- Softens a spraying drone's landing and keeps its skid fittings off the ground.
- It sits on a straight 20 mm carbon tube. Measured from the tube's middle, a metal fitting ends at 75 mm and the tube at 232 mm, where a plug with a 28 mm flange closes it.
- The fitting reaches 14.5 mm below the tube's axis.
- Each sleeve carries 61 N with the machine standing full, and about 350 N in a hard landing.
- Crews replace worn ones in the field.
- Wet soil, stubble, pesticide.
- 1,200 a year.

The sleeve wears out, so it should be cheap and come off by hand. It is cut to length from extruded foam tube, with no other work.

The outside is 34 mm. That puts 7 mm of foam under the tube and the ground 17 mm below its axis, 2.5 mm clear of the metal fitting. A hard landing may use up that gap, so it belongs in the drop test.

The bore is 19.4 mm, 0.6 mm under the tube, and the stretch holds the sleeve without glue. To change it, pull the end plug and slide the sleeve off.

It is 144 mm long, from the tube's end to 13 mm short of the fitting. If about 15 mm of its width touches the ground, 61 N presses with only 0.03 MPa, which suits soft soil.

The model, in OpenSCAD:

```openscad
// Skid sleeve. X runs outward along the tube; x = 0 is the sleeve's inner end, 88 mm from the tube's middle.

$fn = 96;

FOAM_D = 34;
FOAM_BORE = 19.4;
FOAM_LENGTH = 144;

eps = 0.01;

rotate([90, 0, 90])
    difference() {
        cylinder(d = FOAM_D, h = FOAM_LENGTH);
        translate([0, 0, -eps])
            cylinder(d = FOAM_BORE, h = FOAM_LENGTH + 2 * eps);
    }
```
